On a balance crane, four pivot shafts are held endwise by a cap at each end. One cap should suit all four shafts.

Take the face that the cap rests on as datum. At the worst place it is the hardened inner ring of a track roller, with a 35 mm bore and 62 mm outside. The shaft's end lies 1 mm below that face and has an M10 thread in its middle. The cap must press the ring home with 25 kN and not sink into the gap. A sheet cover passes 16 mm in front of the face, and an M10 hexagon head, 6.4 mm high, has to fit under it too.

Eight go on each crane, which makes 960 a year.

The cap is a large, stiff washer. It bridges a 35 mm bore with nothing behind its middle, so thickness matters more than diameter.

At 6 mm in S355 I estimate that it bears about 30 kN over the gap, against the 25 kN asked; a tightening test should confirm this. With the 6.4 mm bolt head it stands 12.4 mm high, 3.6 mm short of the cover.

A diameter of 45 mm leaves a 5 mm rim on the ring. The pressure there is 25,000 / 628 = 40 MPa, harmless to both, and the cap stays well within the ring's 62 mm. The hole is 11 mm for the M10.

A plain disc with one hole needs no lathe: it is laser-cut from plate, tumbled to take off the burr, and painted.

The part in build123d (millimetres):

```python
"""Pin cap."""

from build123d import *

UP = (0, 0, 1)
CAP_D = 45
PIN_CAP_T = 6


def facing(at, way, x_dir=None):
    return Plane(origin=at, x_dir=x_dir, z_dir=way).location


def cutters(holes):
    """What drill, tap, reamer and countersink take out."""
    solids = []
    for h in holes:
        r = h.get("ream", h["d"]) / 2
        mouth = [(r, 0)]
        if "tap" in h:
            mouth = [(h["tap"] / 2, 0), (h["tap"] / 2, h["tap_depth"]), (r, h["tap_depth"])]
        elif "countersink" in h:
            mouth = [(h["countersink"] / 2, 0), (r, h["countersink"] / 2 - r)]
        with BuildPart() as tool:
            with BuildSketch(Plane.XZ):
                Polygon((0, 0), *mouth, (r, h["depth"] - 0.6 * r), (0, h["depth"]), align=None)
            revolve(axis=Axis.Z)
        solids.append(facing(h["at"], h["along"]) * tool.part.solid())
    return solids


def plate(outline, t, holes=()):
    with BuildPart() as p:
        extrude(outline, t, dir=UP)
        if holes:
            add(cutters(holes), mode=Mode.SUBTRACT)
    return p.part


def disc(d, bore=0):
    with BuildSketch() as s:
        Circle(d / 2)
        if bore:
            Circle(bore / 2, mode=Mode.SUBTRACT)
    return s.sketch


bore = 11
d = CAP_D
h = PIN_CAP_T

result = plate(disc(d, bore), h)
```
